Behind a robot's wrist motor an air fitting and its tube stick out of the wrist body, and some leads lie in the opening under them. They need a lid that a technician can take off.

Datum: the body's rear face is z = 0, z pointing away from it, with the motor axis at x = y = 0. Sizes in mm.

- The body's face is 76 (x) by 48 (y). Its round opening has radius 17, with a lobe of radius 7 at (−16.5, −10.5). An earth screw's recess, Ø11, lies at (16.4, −12.3). Both must be covered.
- M2.5 threads, 7 deep, at (−21, 5) and (21, −5).
- The air fitting rises to z = 5 and points toward the lobe.
- The wrist swings about an axis parallel to y at z = −47. A fixed wall stands 67 from that axis.
- Oil mist outside. 400 a year.

Two limits set the height: the fitting needs more than 5 mm inside, and the swing leaves 20 mm outside at most. I choose 12 mm, with a pocket 6 deep and a 6 mm roof.

The outline is 54 × 40 with rounded corners. It covers the opening and the earth recess, and leaves a sealing rim at least 2 mm wide along the edge, and 1.7 mm between the earth recess and the screw hole beside it. A dry joint would let the oil mist in, so the rim gets liquid gasket. The pocket repeats the body's opening, lobe included, so the air tube can turn down into the wrist without a pinch.

The top edge is rounded to 10. Its farthest point then swings at 62 mm and clears the wall by 5; a square edge would come within about 2.

The part is milled from 6061: the crown first, then the joint face and pocket in soft jaws. At this size and volume a casting pattern would save little. The two screw heads sink 6 mm into counterbores, so M2.5 × 12 screws reach 6 mm into the body.

CAD program (CadQuery, mm):

```python
"""Wrist cap."""

import cadquery as cq

CLEARANCE = {2.5: 2.9, 3: 3.4, 4: 4.5, 5: 5.5, 6: 6.6, 8: 9, 10: 11}
COUNTERBORE = {2.5: 5, 3: 6.2, 4: 8, 5: 10}
CAP, CAP_H, CAP_R, CAP_ROOM, CAP_SCREWS = (54, 40), 12, 10, 6, [(-21, -5), (21, 5)]
WRIST_ROOM_R = 17
WRIST_LOBE_R = 7
WRIST_DUCT = (-16.5, 10.5)


def level(z, out=1):
    """The plane at height z, looking up or down."""
    return cq.Plane((0, 0, z), (1, 0, 0), (0, 0, out))


def wrist_room():
    """The body's opening, with its lobe. The pocket's plane looks down, which turns the lobe to -y."""
    return (
        cq.Workplane(level(CAP_ROOM, -1))
        .circle(WRIST_ROOM_R)
        .extrude(CAP_ROOM)
        .moveTo(*WRIST_DUCT)
        .circle(WRIST_LOBE_R)
        .extrude(CAP_ROOM)
    )


cap = (
    cq.Workplane("XY")
    .box(*CAP, CAP_H, centered=(True, True, False))
    .edges("|Z")
    .fillet(CAP_R + 1)
    .faces(">Z")
    .edges()
    .fillet(CAP_R)
    .cut(wrist_room())
)

cap = (
    cap.copyWorkplane(cq.Workplane(level(CAP_H)))
    .pushPoints([(x, -y) for x, y in CAP_SCREWS])
    .cboreHole(CLEARANCE[2.5], COUNTERBORE[2.5], 6, CAP_H)
)

result = cap
```
